Upper housing of a hand bilge pump. Datum: centre of lower face, Z up, X from inlet to outlet. Below: a 3 mm rubber rim, sealing at radius 73.3, its bead wrapping the edge of an octagonal flange 164 across flats, and eight M5 screws at radius 82, at 22.5° and every 45°. The diaphragm rises to Z 40 within radius 53. 38 mm bore hoses sit on X at Z 28.5. The outlet valve's 45 mm square flange lies inside on four M4 screws, 34 apart, its 30 mm beak outward. The inlet flap's clip-in frame, 42.4 wide, needs backing 5.2 mm off its seat (60 N), catches 3.4 off it at Y ±21.4, and pockets for two toes 1.8 behind it, 15 below the port axis. The lid: 75.8 mm plug, four lugs to radius 37.3 turning in under Z 51, cap at Z 62, with a skirt 88.5 inside that comes down to Z 54.8. Its 75 x 3 O-ring stays here. 0.7 bar, sun, oil, -20 °C; 20,000 a year.

Sun and frost point to a UV-stabilised polypropylene impact copolymer, injection moulded with a 3.5 mm wall. The bowl is round, but both valves need flat faces, so a flat-sided pad is let into it at each port. The spigots are 38 mm outside with two barbs of 38.8, and the bore is 31 to 32 mm. A slide cores each one. Each spigot stands on a buttress down to the flange, cored from below to keep the wall even.

Four ribs under the ceiling back the inlet frame's bar, and two rails take its catches. All of these draw downward with the core.

The O-ring's groove and the toes' two notches are undercuts, so I mill them. The groove is 80.8 mm across and leaves a 1.5 mm lip above the ring, which keeps it in when the lid is pulled. The M4 holes stand too close to the spigot for core pins and are drilled and countersunk from outside.

The part in CadQuery (millimetres):

```python
"""Body. Heights are from the pump's mounting face: the lower face, Z 0 in the brief, is at z = 69.5 here."""

from math import cos, radians, sin, tan
import cadquery as cq

WALL, RIB, DRAFT, CORE_DRAFT = 3.5, 3.2, 1, 0.6
FLANGE, FLANGE_CORNER = 82, 5  # half across flats
BOLT_R, BOLT_HOLE = 82, 5.6  # clearance for M5
BOWL_R, BOWL_DRAFT = 70, 3  # body and base, at the joint
BODY_LOW = 69.5
FLANGE_TOP = 78
BOSS_D = 12
LAND_IN, LAND_OUT, ROLL_R = 72.1, 74.4, 3  # round sealing land, and the edge that the diaphragm rolls over
FLANGE_BOSS_D = 10.4
BODY_TURN, BODY_TOP, BODY_EDGE = -45, 124, 9
PORT_Z, PORT_END, HOSE_D, PORT_BORE = 98, 108, 38, 32  # spigots for 38 mm bore hose
BARB_PITCH, BARB_H = 9, 0.4
PAD_FACE, PAD_HALF = 72, 26.6
SEAT, SEAT_HALF, SEAT_FOOT = 68, 23.2, 1.5  # flat valve seats inside the pads
SEAT_WALL, SEAT_CORE = 2.1, (20, 1.6)  # coring behind them
VALVE_SCREW = 17
VALVE_HEAD_D = 7.5
VALVE_HOLE, VALVE_SINK = 4.3, 8
ARROW_TIP, ARROW_HEAD, RELIEF = 64, 9, 0.3
RAIL_IN, RAIL_T, RAIL_L, RAIL_BACK = 21.4, 2.6, 25, 3  # rails that the inlet frame clips behind
BACKING_RIBS, BACKING_PITCH, BACKING_T, BACKING_L, BACKING_H = 4, 9, 2, 12, 7  # ribs that bear behind its bar
NOTCH_IN, NOTCH_OUT, NOTCH_D, NOTCH_H, NOTCH_DEEP = 17.5, 20, 8, 3.5, 2.2  # blind notches in the seat for its toes
NECK_R, NECK_OUT, CATCH_H, CATCH_DEEP, CATCH_HALF = 38.2, 43.2, 3, 2.5, 12  # bayonet of the lid
LID_R = 47
LID_TOP = 134.5
LID_WALL = 3
LUG_R = 55
LID_TURN = -10
PLUG_R = 37.9
GLAND_W, GLAND_H, GLAND_LIP, GLAND_LEAD = 2.5, 3.8, 1.5, 0.8  # the plug squeezes it 17% from the side; a lip keeps it in
LEAD_IN = 20
PLAY = 0.2
FLAP_HINGE = 16
FRAME_T = 5.2
BAR_LAND = 2
CLIP_END = -15


def slope(angle):
    return tan(radians(angle))


def polar(radius, angle):
    return radius * cos(radians(angle)), radius * sin(radians(angle))


CEILING = BODY_TOP - WALL
NECK_TOP = LID_TOP - LID_WALL - PLAY
SEAT_X = SEAT - (PORT_Z - BODY_LOW) * slope(CORE_DRAFT)
NOTCH_FLOOR = PORT_Z + CLIP_END - PLAY
NOTCH_X = (NOTCH_FLOOR - BODY_LOW) * slope(CORE_DRAFT) - SEAT - NOTCH_DEEP + NOTCH_D / 2  # the middle of the notches' arcs
GLAND_R, GLAND_TOP = PLUG_R + GLAND_W, NECK_TOP - GLAND_LIP
SEAT_FACE = cq.Plane(origin=(SEAT_X, 0, PORT_Z), xDir=(0, 1, 0), normal=(1, 0, slope(CORE_DRAFT)))  # the outlet's; it leans with the draft


def level(z):
    """A workplane at height z."""
    return cq.Workplane("XY", origin=(0, 0, z))


def both_ends(part):
    """A part of the +X port, and the same at the -X port."""
    return part.union(part.rotate((0, 0, 0), (0, 0, 1), 180))


def octagon(half):
    """The outline of the flanges, or one parallel to it."""
    return (
        cq.Sketch()
        .regularPolygon(half / cos(radians(22.5)), 8, 22.5)
        .vertices()
        .fillet(FLANGE_CORNER + half - FLANGE)
        .reset()
    )


def flange_pockets():
    """Pockets that core a flange out; they leave a round sealing land, and a web from the wall to each screw"""
    outer = (
        octagon(FLANGE - RIB)
        .circle(LAND_OUT, mode="s")
        .parray(BOLT_R, 22.5, 360, 8)
        .circle(FLANGE_BOSS_D / 2, mode="s")
        .rect(3 * BOSS_D, RIB, mode="s")
        .reset()
    )
    # The inner ones stop short of the ports
    inner = (
        cq.Sketch()
        .circle(LAND_IN)
        .circle(BOWL_R, mode="s")
        .rect(2 * FLANGE, 2 * (SEAT_HALF + RIB), mode="s")
        .parray(BOLT_R, 22.5, 360, 8)
        .rect(3 * BOSS_D, RIB, mode="s")
        .reset()
    )
    return outer, inner


def body_room():
    """The pump chamber, with a flat seat at each port; its mouth is rounded for the diaphragm"""
    wall, height = BOWL_R - WALL, CEILING - BODY_LOW
    # The seats, and their rounded feet
    foot, knee = (SEAT + SEAT_FOOT, BODY_LOW), (SEAT - 0.3, BODY_LOW + SEAT_FOOT + 0.3)
    seats = (
        cq.Workplane("XZ")
        .moveTo(*foot)
        .radiusArc(knee, ROLL_R)
        .lineTo(0, knee[1])
        .lineTo(0, BODY_LOW)
        .close()
        .revolve(360, (0, 0), (0, 1))
        .intersect(level(BODY_LOW).rect(2 * FLANGE, 2 * SEAT_HALF).extrude(height, taper=CORE_DRAFT))
        .union(level(BODY_LOW).rect(2 * SEAT, 2 * SEAT_HALF).extrude(height, taper=CORE_DRAFT))
    )
    # The round chamber
    top = (wall - height * slope(BOWL_DRAFT), CEILING)
    section = (
        cq.Sketch()
        .polygon([(0, BODY_LOW - 1), (wall + WALL, BODY_LOW - 1), (wall + WALL, BODY_LOW), (wall, BODY_LOW), top, (0, CEILING), (0, BODY_LOW - 1)])
        .vertices(cq.selectors.NearestToPointSelector((*top, 0)))
        .fillet(BODY_EDGE - WALL)
        .reset()
        .vertices(cq.selectors.NearestToPointSelector((wall, BODY_LOW, 0)))
        .fillet(ROLL_R)
        .reset()
    )
    return seats.union(cq.Workplane("XZ").placeSketch(section).revolve(360, (0, 0), (0, 1)))


def port_core():
    """The bore of the +X port."""
    mouth = cq.Plane(origin=(PORT_END, 0, PORT_Z), xDir=(0, 1, 0), normal=(-1, 0, 0))
    return cq.Workplane(mouth).circle(PORT_BORE / 2).extrude(PORT_END - SEAT + 1, taper=CORE_DRAFT)


def valve_screw_places():
    """The heads of two short screws in the outlet's pad and two long ones in its buttress, square to the seat."""
    pad = PAD_FACE - SEAT - (PORT_Z + VALVE_SCREW - BODY_LOW) * (slope(DRAFT) - slope(CORE_DRAFT))
    return [
        SEAT_FACE.location * cq.Location((x, y, z))
        for y, z in ((VALVE_SCREW, pad), (-VALVE_SCREW, FLANGE - SEAT))
        for x in (VALVE_SCREW, -VALVE_SCREW)
    ]


def buttress_outline(grow=0):
    return [
        (-PAD_HALF - grow, BODY_LOW),
        (PAD_HALF + grow, BODY_LOW),
        (HOSE_D / 2 - 1 + grow, PORT_Z + WALL),
        (1 - HOSE_D / 2 - grow, PORT_Z + WALL),
    ]


def port():
    """The +X spigot with its two barbs, on a buttress that stands on the flange."""
    r = HOSE_D / 2
    top = PORT_Z + WALL
    side = [(0, BODY_LOW), (FLANGE, BODY_LOW), (FLANGE + (top - BODY_LOW) * slope(CORE_DRAFT), top), (0, top)]
    buttress = (
        cq.Workplane("YZ", origin=(SEAT - WALL, 0, 0))
        .polyline(buttress_outline())
        .close()
        .extrude(FLANGE)
        .intersect(cq.Workplane("XZ").polyline(side).close().extrude(FLANGE, both=True))
    )
    first, second = PORT_END - 2 * BARB_PITCH, PORT_END - BARB_PITCH
    spigot = (
        level(PORT_Z)
        .polyline([
            (SEAT, 0), (PORT_END, 0), (PORT_END, r - 1), (PORT_END - 0.6, r - BARB_H), (second, r + BARB_H), (second, r - BARB_H),
            (first, r + BARB_H), (first, r), (PAD_FACE + 1, r), (PAD_FACE - 1.5, r + 1.5), (SEAT, r + 1.5),
        ])
        .close()
        .revolve(360, (0, 0), (1, 0))
    )
    return buttress.union(spigot)


def buttress_pocket():
    """Cores the +X buttress out from below, and leaves webs that carry the long screws' heads"""
    height = PORT_Z - BODY_LOW - HOSE_D / 4
    plan = (
        cq.Sketch()
        .push([((SEAT + FLANGE) / 2, 0)])
        .rect(FLANGE - SEAT - 2 * RIB, 2 * PAD_HALF)
        .reset()
        .circle(LAND_OUT, mode="s")
    )
    slot = (
        level(BODY_LOW)
        .center(SEAT + SEAT_WALL + SEAT_CORE[1] / 2, 0)
        .slot2D(*SEAT_CORE, 90)
        .extrude(height, taper=DRAFT)
    )
    webs = (
        level(BODY_LOW)
        .rarray(1, 2 * VALVE_SCREW - VALVE_HEAD_D, 1, 2)
        .rect(3 * FLANGE, 2)
        .extrude(PORT_Z - BODY_LOW, taper=-CORE_DRAFT)
    )
    return (
        level(BODY_LOW)
        .placeSketch(plan)
        .extrude(height, taper=DRAFT)
        .union(slot)
        .intersect(cq.Workplane("YZ").polyline(buttress_outline(-2.8)).close().extrude(FLANGE))
        .cut(cq.Workplane("YZ", origin=(0, 0, PORT_Z)).circle(HOSE_D / 2).extrude(PORT_END))
        .cut(webs)
    )


machined = True

# Bowl, blended into the flange
bowl = (
    level(BODY_LOW)
    .circle(BOWL_R)
    .extrude(BODY_TOP - BODY_LOW, taper=BOWL_DRAFT)
    .faces(">Z")
    .edges()
    .fillet(BODY_EDGE)
)
body = (
    level(BODY_LOW)
    .placeSketch(octagon(FLANGE))
    .extrude(FLANGE_TOP - BODY_LOW, taper=DRAFT)
    .faces(">Z")
    .edges()
    .fillet(1)
    .union(bowl)
    .edges(cq.selectors.NearestToPointSelector((0, 0, FLANGE_TOP)))
    .fillet(2.5)
)

# Port pads and spigots
pads = (
    level(BODY_LOW)
    .rect(2 * PAD_FACE, 2 * PAD_HALF)
    .extrude(BODY_TOP - BODY_LOW, taper=DRAFT)
    .edges("not <Z")
    .fillet(3)
)
body = (
    body.union(pads)
    .union(both_ends(port()))
    .cut(body_room())
    .cut(both_ends(port_core()))
    .cut(both_ends(buttress_pocket()))
)

# The valve's screws stand too near the spigot for core pins, so their holes are drilled
if machined:
    depth = FLANGE - SEAT + 1
    hole_r, sink_r = VALVE_HOLE / 2, VALVE_SINK / 2
    screw = (
        cq.Workplane("XZ")
        .polyline([(0, -depth), (hole_r, -depth), (hole_r, hole_r - sink_r), (sink_r, 0), (sink_r, depth), (0, depth)])
        .close()
        .revolve(360, (0, 0), (0, 1))
    )
    for place in valve_screw_places():
        body = body.cut(cq.Workplane(obj=screw.val().moved(place)))

# Flange holes and coring
body = body.cut(level(BODY_LOW).placeSketch(*flange_pockets()).extrude(FLANGE_TOP - BODY_LOW - RIB, taper=DRAFT))
body = body.cut(
    level(BODY_LOW)
    .polarArray(BOLT_R, 22.5, 360, 8)
    .circle(BOLT_HOLE / 2)
    .extrude(FLANGE_TOP - BODY_LOW, taper=CORE_DRAFT)
)

# Neck: a bore with a lead-in, a milled groove that keeps the O-ring when the lid is pulled, and four bayonet catches below it
body = body.union(level(BODY_TOP).circle(NECK_OUT).extrude(NECK_TOP - BODY_TOP, taper=DRAFT))
bore = NECK_R + 0.1
body = body.cut(
    cq.Workplane("XZ")
    .polyline([(0, CEILING), (NECK_R, CEILING), (bore, NECK_TOP - GLAND_LEAD), (bore + GLAND_LEAD * slope(LEAD_IN), NECK_TOP), (0, NECK_TOP)])
    .close()
    .revolve(360, (0, 0), (0, 1))
)
if machined:
    body = body.cut(level(GLAND_TOP - GLAND_H).circle(GLAND_R).extrude(GLAND_H))
cross = (
    level(CEILING)
    .rect(2 * NECK_OUT, 2 * CATCH_HALF)
    .extrude(CATCH_H)
    .union(level(CEILING).rect(2 * CATCH_HALF, 2 * NECK_OUT).extrude(CATCH_H))
)
catches = (
    level(CEILING)
    .circle(NECK_R + 1)
    .circle(NECK_R - CATCH_DEEP)
    .extrude(CATCH_H)
    .intersect(cross)
    .rotate((0, 0, 0), (0, 0, 1), LID_TURN - BODY_TURN)
)
body = body.union(catches)

# Rails for the inlet frame's barbs
back = RAIL_BACK - SEAT + (CEILING - BODY_LOW) * slope(CORE_DRAFT)
rails = (
    level(CEILING)
    .pushPoints([(back + RAIL_T / 2, y) for y in (RAIL_IN + WALL / 2, -RAIL_IN - WALL / 2)])
    .rect(RAIL_T, WALL)
    .extrude(-RAIL_L, taper=CORE_DRAFT)
)
body = body.union(rails)

# Ribs bear behind the frame's bar, in line with its nip
backing = FRAME_T - SEAT_X + (2 * (FLAP_HINGE + BAR_LAND) + PORT_Z - CEILING) * slope(CORE_DRAFT)
slant = [
    (backing - 1, CEILING),
    (backing - 1, CEILING - 1 - (BACKING_L + 1) * slope(30)),
    (backing + BACKING_L + 1, CEILING - 1 + slope(30)),
    (backing + BACKING_L + 1, CEILING),
]
ribs = (
    level(CEILING)
    .center(backing + BACKING_L / 2, 0)
    .rarray(1, BACKING_PITCH, 1, BACKING_RIBS)
    .rect(BACKING_L, BACKING_T)
    .extrude(-BACKING_H, taper=CORE_DRAFT)
    .intersect(cq.Workplane("XZ").polyline(slant).close().extrude(FLANGE, both=True))
)
body = body.union(ribs)

# The frame's toes stand on the square floors of two milled notches, with room to be pinched inward
if machined:
    body = body.cut(
        level(NOTCH_FLOOR)
        .center(NOTCH_X, 0)
        .rarray(1, NOTCH_IN + NOTCH_OUT, 1, 2)
        .slot2D(NOTCH_OUT - NOTCH_IN + NOTCH_D, NOTCH_D, 90)
        .extrude(NOTCH_H)
    )

# Shallow panel on the shoulder, and an arrow that points the way of the flow
inner, outer, start = LID_R + 1, LUG_R + 1.5, -180 - BODY_TURN
panel = (
    level(BODY_TOP)
    .moveTo(*polar(inner, start))
    .lineTo(*polar(outer, start))
    .threePointArc(polar(outer, start + 45), polar(outer, start + 90))
    .lineTo(*polar(inner, start + 90))
    .threePointArc(polar(inner, start + 45), polar(inner, start))
    .close()
    .extrude(-RELIEF)
)
head, shaft = ARROW_TIP - ARROW_HEAD, 0.3 * ARROW_HEAD
arrow = (
    level(BODY_TOP)
    .polyline([
        (head - ARROW_HEAD / 2, -shaft), (head, -shaft), (head, -ARROW_HEAD), (ARROW_TIP, 0),
        (head, ARROW_HEAD), (head, shaft), (head - ARROW_HEAD / 2, shaft),
    ])
    .close()
    .extrude(-RELIEF)
)
body = body.cut(panel).cut(arrow)

result = body
```
